This fixed part leads mortar from a hopper to a spinning vane rotor, and carries that rotor. Distances run forward from the floor of a recess in the hopper wall.

- Recess 142.1 across, 2 deep, with a 6 mm dowel at radius 65.5; trough mouth 106. A flange of 132 bore clamps the part with 40 kN.
- A 95 mm screw turns inside.
- Rotor bearings 32924 (120 bore) at 81 to 110 and 253 to 282, then an M120 × 2 lock nut, 20 wide.
- Seals: 130 bore at 64 to 76; 115 bore at 321 to 351.
- Vanes from 357 to 457, inner edges on 114, rising to 117 over the 4 mm nearest the wall.
- A deflector closes the front end at 494: spigot 102, 42 long, four countersunk M6 at 482.
- Rotor 27 kg, 1,750 rpm, driven by two V-belts at 34 and 46. Clogged mortar may reach 7.5 bar.
- Abrasive; six a year.

Mortar scours the inside while seals and bearings need true seats outside, so I turn the tube from quenched and tempered 42CrMo4 hollow bar. The ports and both seal tracks, 115 and 130 mm, are induction hardened, the tracks to at least 55 HRC; then tracks and seats are ground in one holding. Merely quenched and tempered, the steel has about 30 HRC, which is too soft for a seal lip at 12 m/s.

The bore is 100 mm, 2.5 mm clear of the screw, and opens to 106 at the hopper. Eight slots of 22 × 90 let the mortar out. Together they give 15,000 mm², nearly twice the bore's 7,850, so they do not throttle it. At 7.5 bar the end thrust is 5.9 kN; eight webs at least 17 × 6 mm carry it at about 7 MPa.

Outside diameters step up from the front: 112, 115, 120, 130, 142. Seals and bearings therefore all slide on from that end. The bearing seats are 119.98, a sliding fit, because the inner rings stand still under the belts' pull. A 10 mm collar sits in the recess and takes the clamp.

The part in FreeCAD (millimetres):

```python
"""Feed tube. Fixed. A cone leads the mortar in from the trough, and ports let it out into the vanes. Ports and both seal tracks are hardened.

z runs back toward the hopper. The recess floor lies at z = 302, so a distance in the brief is 302 - z.
"""

import math
import FreeCAD as App
import Part
from FreeCAD import Vector

CLEAR = {4: 4.5, 5: 5.5, 6: 6.6, 8: 9, 10: 11, 12: 13.5, 14: 15.5}
FRONT_WALL_Y = 300
TROUGH_R = 53
TUBE_Y, TUBE_BORE, OUTLET_D, TRACK_D, SEAT_D, SHOULDER_D, COLLAR_D, COLLAR_T = -192, 100, 112, 115, 120, 130, 142, 10
COLLAR_SUNK = 2
DOWEL_R = 65.5
DOWEL = (6, 12)
CAP_SEAT_D = 102
CAP_SEAT_Y = -150
CAP_SCREW_Y = -180
MOUTH_L = 25
PORTS, PORT_W, PORT_L = 8, 22, 90
VANE_Y = -105
VANE_W = 100
ROTOR_BEARING = (SEAT_D, 165, 29, 23)  # 32924: bore, outside, width, cup width
ROTOR_BEARING_Y = (49, 192)
ROTOR_NUT_L = 20
Z = Vector(0, 0, 1)


def polar(r, angle):
    return Vector(r * math.cos(math.radians(angle)), r * math.sin(math.radians(angle)), 0)


def chamfered(profile):
    """Corners (radius, 0, z) of a turned section, from rows of (diameter, z) or (diameter, z, chamfer)."""
    points = [Vector(row[0] / 2, 0, row[1]) for row in profile]
    out = []
    for k, (row, p) in enumerate(zip(profile, points)):
        near = (points[k - 1], points[(k + 1) % len(points)])
        out += [p + (q - p).normalize() * row[2] for q in near] if len(row) > 2 else [p]
    return out


def section(profile):
    """Half section of a turned piece, to revolve about Z."""
    points = chamfered(profile)
    return Part.Face(Part.makePolygon(points + [points[0]]))


def holes(points, along, d, depth, blind=False, sink=0):
    """Cutters for holes that start at the points. sink: across a countersink."""
    lead = 0 if blind else 1
    cutters = []
    for p in points:
        start = p - along
        cutters.append(Part.makeCylinder(d / 2, depth + 1 + lead, start, along))
        if sink:
            cutters.append(Part.makeCone(sink / 2 + 1, 1, sink / 2, start, along))
    return cutters


def radial(angles, r, z, d, depth, **more):
    return [h for a in angles for h in holes([polar(r, a) + Z * z], polar(-1, a), d, depth, **more)]


ROTOR_NUT_Y = ROTOR_BEARING_Y[0] - ROTOR_BEARING[2]
SHOULDER_Y = ROTOR_BEARING_Y[1] + ROTOR_BEARING[2]
TUBE_THREAD = (ROTOR_NUT_Y - ROTOR_NUT_L - 2, ROTOR_NUT_Y + 2)  # M120 x 2, for a KM24 nut
CONE_SEAT_D = SEAT_D - 0.02  # g6, as on a wheel's spindle: the cones stand still under the belts' pull, so they slide on
SEAT_RELIEF = [(CONE_SEAT_D, ROTOR_BEARING_Y[0] + 8), (SEAT_D - 1, ROTOR_BEARING_Y[0] + 11), (SEAT_D - 1, ROTOR_BEARING_Y[1] - 5), (CONE_SEAT_D, ROTOR_BEARING_Y[1] - 2)]
RAMP_Y = (VANE_Y + PORT_L / 2 + 1, VANE_Y + VANE_W / 2)  # the seals pass clear of the ports, and climb to their track here
COLLAR_Y = (FRONT_WALL_Y + COLLAR_SUNK - COLLAR_T, FRONT_WALL_Y + COLLAR_SUNK)
FEED_TUBE = [(CAP_SEAT_D, TUBE_Y, 1), (OUTLET_D, TUBE_Y, 1.5), (OUTLET_D, RAMP_Y[0]), (TRACK_D, RAMP_Y[1]), (TRACK_D, TUBE_THREAD[0]), (SEAT_D, TUBE_THREAD[0], 1.5), (SEAT_D, TUBE_THREAD[1]),
             (CONE_SEAT_D, TUBE_THREAD[1] + 1), *SEAT_RELIEF, (CONE_SEAT_D, SHOULDER_Y), (SHOULDER_D, SHOULDER_Y, 1.5), (SHOULDER_D, COLLAR_Y[0]), (COLLAR_D, COLLAR_Y[0], 0.5), (COLLAR_D, COLLAR_Y[1], 0.5),
             (2 * TROUGH_R, COLLAR_Y[1]), (TUBE_BORE, COLLAR_Y[1] - MOUTH_L), (TUBE_BORE, CAP_SEAT_Y + 1), (CAP_SEAT_D, CAP_SEAT_Y + 1)]
CAP_SCREW_ANGLES, SUNK_HEAD_D = (0, 90, 180, 270), 13.44  # ISO 10642 M6: the outer rotor plate slides over their heads to free the vanes
FEED_TUBE_HOLES = (radial(CAP_SCREW_ANGLES, OUTLET_D / 2, CAP_SCREW_Y, CLEAR[6], (OUTLET_D - CAP_SEAT_D) / 2, sink=SUNK_HEAD_D)
                   + holes([Vector(0, DOWEL_R, COLLAR_Y[1])], -Z, DOWEL[0] + 0.2, DOWEL[1] / 2, blind=True))

tube = section(FEED_TUBE).revolve(Vector(0, 0, 0), Z, 360)

port_x = TUBE_BORE / 2 - 5
port_r = PORT_W / 2
low, high = VANE_Y - PORT_L / 2 + port_r, VANE_Y + PORT_L / 2 - port_r
slot = Part.Wire([
    Part.LineSegment(Vector(port_x, port_r, low), Vector(port_x, port_r, high)).toShape(),
    Part.Arc(Vector(port_x, port_r, high), Vector(port_x, 0, high + port_r), Vector(port_x, -port_r, high)).toShape(),
    Part.LineSegment(Vector(port_x, -port_r, high), Vector(port_x, -port_r, low)).toShape(),
    Part.Arc(Vector(port_x, -port_r, low), Vector(port_x, 0, low - port_r), Vector(port_x, port_r, low)).toShape(),
])
port = Part.Face(slot).extrude(Vector(20, 0, 0))
for k in range(PORTS):
    tube = tube.cut(port.rotated(Vector(0, 0, 0), Z, 360 * k / PORTS))

for hole in FEED_TUBE_HOLES:
    tube = tube.cut(hole)

result = tube
Part.show(result)
```
